Balls that miss a table tennis catch net at its edge should be stopped by a side panel. It runs from the net's upright pole forward to the table's corner. Heights are from the playing surface.

- At the pole it is sewn to the back net, from height 16 up to 613.
- The pole's hinge stands in the way at its foot, up to height 4.
- The hook at the table's corner is 260 mm from the pole, measured level, at height −22. It takes an elastic cord, 3 mm thick. A frame bar ends beside it with its top at −27.

The pole folds down for storage, so the panel's foot must come free by hand first. It should weigh next to nothing and let the player see through. The same panel must serve left and right; 2,000 a year.

Only two things can hold the panel: the seam at the pole and one hook at the table's corner. A triangle suits that, since its free edge runs straight from pole top to corner. The cord pulls almost level, 4 mm down in 27, so it tightens only the foot. The free edge stays slack, and a ball that hits close to it can push it aside and get past. A rectangle would need a second pole.

It is cut from netting, 241 mm wide at the foot and 15 at the top. At the table's corner the edge first rises 25 mm, which leaves cloth round the cord's hole. That hole is 5 mm wide and sits 8 mm in from both edges, which leaves the cord 27 mm to the hook.

The slack free edge must still be put right. The panel needs a second 5 mm hole at height 80, 8 mm in from that edge, and one cord knotted into both holes, with its middle over the hook. From the upper hole the cord falls 102 mm in 57, close to the slope of the free edge, so it pulls that edge tight while the lower hole still holds the foot.

Beside the pole the lower edge starts at height 16 and drops to −26 only 30 mm further out. So it passes over the hinge and then closes the gap down to the bar.

The panel is flat and has no right or wrong side, so one pattern serves both hands. Wide, high balls can still pass in front of the sloping edge; I accept that for a frame that folds.

The part in CadQuery (millimetres):

```python
"""Side mesh. From an upright down to the table's corner. Its foot is free, but for an elastic loop that is unhooked before the upright is folded."""

from math import cos, hypot, radians, sin
import cadquery as cq

NET_Y = 250
POLE_D = 14
ARM_PIVOT = (50, -235)
ARM_RISE = 16
ARM_L = 728
UPRIGHT_PIVOT = (650, 20)
UPRIGHT_L = 650
CORD_D = 3
CLOTH = 0.5
HEM = 8
MESH_HEM_Z = 16


def turned(point, angle, about=(0, 0)):
    c, s = cos(radians(angle)), sin(radians(angle))
    return about[0] + point[0] * c - point[1] * s, about[1] + point[0] * s + point[1] * c


UPRIGHT_AT = turned(UPRIGHT_PIVOT, ARM_RISE, ARM_PIVOT)
BAR_AT = turned((ARM_L, 0), ARM_RISE, ARM_PIVOT)
MESH_TOP = UPRIGHT_AT[1] + UPRIGHT_L
WING_REACH, WING_LOW = (BAR_AT[0] - UPRIGHT_AT[0] - POLE_D / 2 - CLOTH, NET_Y - 20), BAR_AT[1] + POLE_D / 2 + 2 * CLOTH


reach = hypot(*WING_REACH)
wing = (
    cq.Workplane("XY")
    .polyline([(0, MESH_HEM_Z), (12, MESH_HEM_Z), (30, WING_LOW), (reach, WING_LOW), (reach, WING_LOW + 25), (15, MESH_TOP), (0, MESH_TOP)])
    .close()
    .moveTo(reach - HEM, WING_LOW + HEM)
    .circle(CORD_D / 2 + 1)
    .extrude(CLOTH)
)

result = wing
```
